The thumb's chain on a force-feedback glove needs a seat beside the wrist, carried from the underside of the hand plate; 60 a year. From that underside, midway between the four finger posts, with x toward the fingers, y toward the thumb and z up, the seat's mouth is at (-77.8, 38.2, -29.7), its axis leaning 69 degrees from z toward (-0.73, 0.68), and it takes a post foot 9.96 mm thick and 7.4 long under an 11 mm collar, held by one M2 screw, with a cord roller 3 mm wide that stands 0.9 mm out of the foot's side toward the plate; the plate is flat and free from x -72 to -50 and y 7 to 47, less its rear corner beyond y 45 and the hand shell's pad, which reaches back to x -53 up to y 28, and to x -56 at y 7. The load is 2.2 N m on the post, a cord with 92 N leaves the foot 6.75 mm below the mouth and climbs to the plate, the chain's 7 mm wide tail points up toward the plate, sweeps a radius of 10.5 mm and must stop just beyond 20 degrees either way, and the worn hand shell passes close beneath.

A skewed seat, a cord tunnel and a hollow that follows the hand would need many set-ups to mill. Sintered from PA12 powder they come in one piece, and only the seat and the dowel holes are reamed.

The arm is 12 mm wide and 8.6 deep, and spreads to 19 mm where it meets the plate, in a foot 4.5 mm thick, which the hollow for the hand shell thins to about 3 at its edge toward the fingers. Three M3 screws in inserts clamp the foot. Two 3 mm dowels, 22.6 mm apart, take the twist: even all 2.2 N m would put only 97 N on each.

The seat is the tightest place. Over about 6.7 mm of full contact the post presses with 6 × 2200 / (9.96 × 6.7²) = 30 MPa, of some 48 that the nylon bears.

Round the seat a notch lets the tail swing, two lugs stop it at 22 degrees, and two cheeks, 19 mm across, bridge the notch. The cord runs through a 1.6 mm bore in the arm. The underside is hollowed to stay 0.4 mm clear of the hand shell.

The model, in build123d:

```python
"""Thumb bracket. In the frame of its seat: z runs out along its axis, its mouth is at z = -7.6, and the arm runs along -x to the hand plate.
The hand's own places, such as THUMB_SEAT and PALM, count z from 19 above the plate's underside."""

import functools
import math
from build123d import *

WEAR_D = 2
LEAD = 0.3
CORD_D = 0.5  # braided UHMWPE, pre-stretched: it breaks at 400 N, at a knot at 200 N, and 88 N lengthen it by 2.5 mm
ROLLER_D = 6.5
ROLLER_GROOVE = 0.4
NEST_W = 3.4
PEAK_BEARING_D = 9
ROLLER_R, PULLEY_R, WEAR_R = (d / 2 + CORD_D / 2 + 0.05 for d in (ROLLER_D - 2 * ROLLER_GROOVE, PEAK_BEARING_D, WEAR_D))  # to the cord's middle
TAIL_R, TAIL_HALF, TAIL_END = (7.9, 9.9), 3.5, 10  # swings between the splay stops
ROLLER_OFF = 2.6
SPLAY, SPLAY_SPARE = 20, 2  # to each side; the stops stand a little further out
SEAT_Z = -7.6
SEAT_R = 7.5
SEAT_BORE = 10
LOCK_ANGLE = 40
LOCK_Z = -12.5
LOCK_R = 7.5
SUNK_D, SUNK_H, LOCK_FLAT = 4.48, 1.24, 6  # countersunk head, ISO 10642 M2
FOOT_ROLLER_Z = -11.2
FINGER_PITCH = 23
SEAT_Y = [(1.5 - k) * FINGER_PITCH for k in range(4)]
DECK_Z = -19
SCREW_HOLE = 2.4
THUMB_SEAT, THUMB_YAW, THUMB_TILT, THUMB_CLOCK = (-83, 43, -46), 137, 69, -90
ARM_W, ARM_BOTTOM, ARM_FLARE = 12, -16.2, ((-25, 6), (-37, 10))  # the arm spreads into its foot
ARM_FOOT, ARM_FOOT_T = [(-71.5, 7.5), (-60, 7.5), (-54, 15), (-54, 27), (-51, 30), (-51, 41), (-57, 46), (-64, 45), (-71.5, 33)], 4.5
BRACKET_SCREWS = [(-66.5, 12), (-55.5, 32), (-60.5, 41)]
M3_INSERT_D = 4
BRACKET_DOWELS = [(-57, 16), (-54.5, 38.5)]
DOWEL_HOLES = (2.98, 3.03)
CHEEK_W, CHEEK_X, TAIL_ROOM = 19, (-2, -11.5, -17), 14.2  # two cheeks bridge the notch in which the tail swings
SHELL_T = 1.2
PALM = [  # x, y, top, width, thickness on the thumb's and on the little finger's side, turn, lean
    (-15, 2.5, -21.5, 99, 23, 20, 0, 0), (-25, 2.5, -21.5, 97, 26, 20, 0, 0), (-38, 0, -21.5, 92, 30, 20, 0, 0), (-51, -4.5, -23.5, 83, 36, 24, 3, 2),
    (-62, -8, -26, 72, 41, 32, 10, 6), (-71, -10, -27, 69, 43, 40, 17, 11), (-80, -11.5, -27, 68, 43, 42, 22, 15)]
THUMB_BASE, THUMB_BASE_WAY, THUMB_BASE_R, BALL_R = (-55.5, 27, -57.5), (0.3, 0.9, -0.3), 15, 17  # where the thumb leaves its ball
RIM_T, RIM_DEPTH = 1.2, 5.5  # collar round it
THUMB_HEEL, THUMB_HEEL_R = (-71, 18.5, -58.5), 13  # the shell swells between the ball and the wrist
ON_END = (Align.CENTER, Align.CENTER, Align.MIN)
HANGING = (Align.CENTER, Align.CENTER, Align.MAX)
ARM = Pos(*THUMB_SEAT) * Rot(0, 0, THUMB_YAW)
POSTS = [*(Pos(0, y, 0) for y in SEAT_Y), ARM * Rot(0, THUMB_TILT, 0)]
LOCK = Rot(0, 0, LOCK_ANGLE) * Pos(LOCK_R, 0, LOCK_Z) * Rot(0, 90, 0)  # the face of the screw's head, in a seat's frame


def polar(r, angle, x=0, y=0):
    return x + r * math.cos(math.radians(angle)), y + r * math.sin(math.radians(angle))


def spot(place, x=0, y=0, z=0):
    return (place * Pos(x, y, z)).position


def area(*corners):
    """A polygon that faces +z, whichever way its corners run."""
    turning = sum(a[0] * b[1] - a[1] * b[0] for a, b in zip(corners, corners[1:] + corners[:1]))
    return Face(Wire.make_polygon(corners if turning > 0 else corners[::-1]))


def layer(outline, z0, z1, mode=Mode.ADD):
    """Extrudes an outline between two heights, into the part that is being built."""
    extrude(Pos(0, 0, z0) * outline, amount=z1 - z0, dir=(0, 0, 1), mode=mode)


def rod(d, z0, z1, places=((0, 0),), mode=Mode.ADD):
    """Round bosses or holes along z."""
    for x, y in places:
        layer(Pos(x, y) * Face(Wire.make_circle(d / 2)), z0, z1, mode)


def lead_in(d, z, places, way, size=LEAD):
    """Chamfers the mouths of holes at height z; way is the side of the open air."""
    for x, y in places:
        add(Solid.make_cone(d / 2 + size, d / 2 - 0.1, size + 0.1, Plane((x, y, z), z_dir=(0, 0, -way))), mode=Mode.SUBTRACT)


@functools.cache
def seat_lugs(bottom, clock=0):
    """The two lugs between which a root's tail swings, and the flat in which the lock screw's head is sunk."""
    with BuildPart(mode=Mode.PRIVATE) as lugs:
        for side in (1, -1):
            layer(Rot(0, 0, side * (SPLAY + SPLAY_SPARE)) * area((side * TAIL_HALF, -4), (side * TAIL_HALF, -TAIL_R[1]), (side * (TAIL_HALF + 3), 1 - TAIL_R[1]), (side * (TAIL_HALF + 3), -2.5), (side * (TAIL_HALF + 1), -2.5)), bottom, SEAT_Z)
        layer(Rot(0, 0, LOCK_ANGLE - clock) * area((4, -LOCK_FLAT / 2), (LOCK_R, -LOCK_FLAT / 2), (LOCK_R, LOCK_FLAT / 2), (4, LOCK_FLAT / 2)), bottom, SEAT_Z - 1.5)
    return Rot(0, 0, clock) * lugs.part


@functools.cache
def seat_room():
    """The bore for a splay post, with the hole for its screw, a groove for its roller and the slot through which the cord leaves."""
    with BuildPart(mode=Mode.PRIVATE) as room:
        rod(SEAT_BORE, DECK_Z, SEAT_Z + 1)
        layer(area((0, -0.9), (0, 0.9), (-LOCK_R - 1, 0.9), (-LOCK_R - 1, -0.9)), ARM_CORD - 0.9, ARM_CORD + 0.9)
        back = -ROLLER_OFF - ROLLER_D / 2 - 0.2
        layer(area((0, -NEST_W / 2), (0, NEST_W / 2), (back, NEST_W / 2), (back, -NEST_W / 2)), ARM_CORD - 0.9, SEAT_Z + 1)
        with Locations(LOCK):
            Cylinder(SCREW_HOLE / 2, 3, align=HANGING)
            Cone(SUNK_D / 2 - SUNK_H, SUNK_D / 2, SUNK_H, align=HANGING)
    return room.part


ARM_CORD = FOOT_ROLLER_Z - ROLLER_R
UNDER_DECK = POSTS[4].inverse() * Pos(0, 0, DECK_Z)  # the deck's underside, in the frame of the thumb's seat


def girth(x, y, top, width, thumb_side, little_side, turn, lean, out=0.0):
    """The outline round the hand: two round ends under a flat back, larger by out."""
    r1, r2 = thumb_side / 2, little_side / 2
    a, b = (width / 2 - r1, -r1), (r2 - width / 2, -r2)
    under = 270 - 2 * math.degrees(math.atan2(r1 - r2, a[0] - b[0]))
    first = [polar(r1 + out, t, *a) for t in (90, (under - 270) / 2, under - 360)]
    second = [polar(r2 + out, t, *b) for t in (under, (under + 90) / 2, 90)]
    outline = Wire([Edge.make_three_point_arc(*first), Edge.make_line(first[2], second[0]), Edge.make_three_point_arc(*second), Edge.make_line(second[2], first[0])])
    return Pos(x, y, top - r1) * Rot(0, 0, turn) * Rot(0, -lean, 0) * Pos(0, 0, r1) * Plane.YZ.location * outline


@functools.cache
def palm_body(out=0.0):
    return Solid.make_loft([girth(*row, out) for row in PALM])


BASE = Location(Plane(THUMB_BASE, z_dir=THUMB_BASE_WAY))
BALL_DEPTH = math.sqrt(BALL_R ** 2 - THUMB_BASE_R ** 2)


@functools.cache
def thumb_ball(out, top=0.0):
    """The ball of the thumb, up to a plane square to the thumb's base."""
    r = BALL_R + out
    return BASE * Pos(0, 0, -BALL_DEPTH) * Solid.make_sphere(r, angle2=math.degrees(math.asin((BALL_DEPTH + top) / r)))


def thumb_heel(out):
    """A ball that ends just behind the collar."""
    centre, r = spot(BASE.inverse(), *THUMB_HEEL), THUMB_HEEL_R + out
    return BASE * Pos(centre) * Solid.make_sphere(r, angle2=math.degrees(math.asin((out - RIM_DEPTH - 0.3 - centre.Z) / r)))


with BuildSketch() as notch:
    Circle(TAIL_R[1] + 1.2)
    Rectangle(4 * TAIL_R[1], TAIL_ROOM, mode=Mode.INTERSECT)
with BuildSketch() as foot:
    add(area(*ARM_FOOT))
    fillet(foot.vertices(), 2)
with BuildPart() as bracket:
    side = [(CHEEK_X[0], ARM_W / 2), (2 * CHEEK_X[0], CHEEK_W / 2), (CHEEK_X[1], CHEEK_W / 2), (CHEEK_X[2], ARM_W / 2), *ARM_FLARE]
    layer(area(*side, *((x, -y) for x, y in side[::-1])), ARM_BOTTOM, SEAT_Z)
    layer(notch.sketch, -TAIL_END - 0.5, 0, Mode.SUBTRACT)
    rod(2 * SEAT_R, ARM_BOTTOM, SEAT_Z)
    add(seat_lugs(ARM_BOTTOM, THUMB_CLOCK))
    extrude(UNDER_DECK * foot.sketch, amount=-ARM_FOOT_T)
    with Locations(UNDER_DECK):
        Box(200, 200, 20, align=ON_END, mode=Mode.SUBTRACT)
    for places, d in ((BRACKET_SCREWS, M3_INSERT_D), (BRACKET_DOWELS, DOWEL_HOLES[0])):
        with Locations(*(UNDER_DECK * Pos(*p) for p in places)):
            Cylinder(d / 2, ARM_FOOT_T + 1, align=HANGING, mode=Mode.SUBTRACT)
    add(seat_room(), mode=Mode.SUBTRACT)
    lead_in(SEAT_BORE, SEAT_Z, [(0, 0)], 1)
    layer(area((0, -NEST_W / 2), (0, NEST_W / 2), (-LOCK_R - 1, NEST_W / 2), (-LOCK_R - 1, -NEST_W / 2)), ARM_BOTTOM, ARM_CORD, Mode.SUBTRACT)  # leaves no skin under the cord
    with Locations(Pos(0, 0, ARM_CORD) * Rot(0, -90, 0)):
        Cylinder(0.8, 50, align=ON_END, mode=Mode.SUBTRACT)
    for room in (palm_body(SHELL_T + 0.4), thumb_ball(SHELL_T + RIM_T + 0.4, 1), thumb_heel(0.4)):  # hollowed to clear the hand shell
        add(POSTS[4].inverse() * room, mode=Mode.SUBTRACT)

result = bracket.part
```
